- Joins a camera gimbal's pan motor to the quick release under it. Datum: centre of the lower face, z up.
- Above, at z = 24 mm: the motor shaft's flange, 46 mm across, with an 18 mm pilot that reaches 3.5 mm down and four M3 threads, 5 mm deep, on a 38 mm circle at 45° to the axes.
- Below: a clamp jaw. Its two M3 screws pass up through this part to the flange's rear threads.
- A 22 mm stem rises to z = 14 mm. Its safety groove is 15.6 mm in diameter and 4.4 mm wide, centred at z = 7 mm.
- A spring plunger (M8 × 1, thread 15 mm, pin 4 mm in diameter and travel) enters that groove from +x.
- A thin signal lead runs up the middle.
- Load: 224 N down in a hard landing, and 1.2 N m of twist.
- Yearly need: 50.

Everything here is about lining up stem, plunger and motor on one axis, so I mill the part from 6061-T6 plate in two set-ups and thread the plunger's hole in a jig.

From below, a 22.2 mm socket 18 mm deep clears the top of the stem. It leaves a 6 mm floor, and the 18 mm bore through that floor centres the flange's pilot and passes the lead.

The block is 54 mm square, which suits the plunger. With 15 mm of thread its body ends 12 mm from the axis and its pin 8 mm, just short of the groove's floor at 7.8 mm. Pulled back 4 mm, the pin clears the 11 mm radius of the stem.

The two front screws start in 6 mm counterbores 8.5 mm deep. An M3 × 20 then goes 4.5 mm into the 5 mm flange. The corners are cut off by 11 mm, and shallow flutes run down the corners and two sides.

CAD program (FreeCAD, mm):

```python
"""Pan base."""

import math
import FreeCAD as App
import Part
from FreeCAD import Vector

UP = Vector(0, 0, 1)
DOWN = Vector(0, 0, -1)
LEFT = Vector(-1, 0, 0)
SIDES = (1, -1)
CLEAR = {2.5: 2.9, 3: 3.4, 4: 4.5, 5: 5.5, 6.35: 6.8}
TUBE_GAP = 0.2  # on the diameter of the socket, so that it slides freely over the stem
LEAD = 0.5
ARM_Z = 108
ARM_H = 30
PLATE_T = 2
ROOF_Z = ARM_Z + ARM_H / 2
TOP_Z = ROOF_Z + PLATE_T
ISO_POST_L = 40
RING_Z = TOP_Z + ISO_POST_L
RING_H = 8.5
DAMPER_H = 10
DAMPER_PLATE_Z = RING_Z + RING_H + DAMPER_H
DISC_T = 3
DISC_LIFT = 2
DISC_Z = DAMPER_PLATE_Z + PLATE_T + DISC_LIFT
SPIGOT_Z = DISC_Z + DISC_T
SPIGOT_T = 5.5
STEM_D = 22
CATCH_Z = 7
JAW_H = 14
JAW_Z = SPIGOT_Z + SPIGOT_T
FLANGE_BOLT_R = 19
PILOT_D = 18
PAN_Z = 234
PAN_BASE_W = 54
PAN_BASE_H = PAN_Z - JAW_Z - JAW_H


def polar(radius, angle, origin=(0, 0)):
    return origin[0] + radius * math.cos(math.radians(angle)), origin[1] + radius * math.sin(math.radians(angle))


def circle_of(radius, count=4, start=0):
    return [polar(radius, start + k * 360 / count) for k in range(count)]


def turned(point, angle, origin=(0, 0)):
    return polar(point[1], angle + 90, polar(point[0], angle, origin))


def bore(start, along, d, depth, lead=0):
    r = d / 2
    tools = [Part.makeCylinder(r, depth, Vector(*start), along)]
    if lead:
        tools.append(Part.makeCone(r + lead, r, lead, Vector(*start), along))
    return tools


FLANGE_BOLTS = circle_of(FLANGE_BOLT_R, start=45)
FRONT_BOLTS = [p for p in FLANGE_BOLTS if p[1] < 0]
BASE_SINK = 8.5
PAN_BASE_HOLES = [
    *(bore((x, y, 0), UP, CLEAR[3], PAN_BASE_H) for x, y in FLANGE_BOLTS),
    *(bore((x, y, 0), UP, 6, BASE_SINK) for x, y in FRONT_BOLTS),
    bore((0, 0, 0), UP, STEM_D + TUBE_GAP, PAN_BASE_H - 6, LEAD),
    bore((0, 0, PAN_BASE_H), DOWN, PILOT_D, PAN_BASE_H, LEAD),
    bore((PAN_BASE_W / 2, 0, CATCH_Z), LEFT, 8, (PAN_BASE_W - STEM_D) / 2 + 1),
]

w = PAN_BASE_W / 2
c = w - 11
corners = [(w, -c), (w, c), (c, w), (-c, w), (-w, c), (-w, -c), (-c, -w), (c, -w)]
outline = Part.makePolygon([Vector(x, y, 0) for x, y in corners + corners[:1]])
base = Part.Face(outline).extrude(Vector(0, 0, PAN_BASE_H))
base = base.makeFillet(3, [e for e in base.Edges if abs(e.CenterOfMass.z - PAN_BASE_H / 2) < 0.01])

# flutes
flutes = [turned((PAN_BASE_W / 2 + 3, s * 7), face) for face in (90, 180) for s in SIDES] + circle_of(PAN_BASE_W / 2 + 7, start=45)
base = base.cut([Part.makeCylinder(6.5, PAN_BASE_H, Vector(x, y, 0)) for x, y in flutes])

for tools in PAN_BASE_HOLES:
    base = base.cut(tools)

result = base.removeSplitter()
Part.show(result)
```
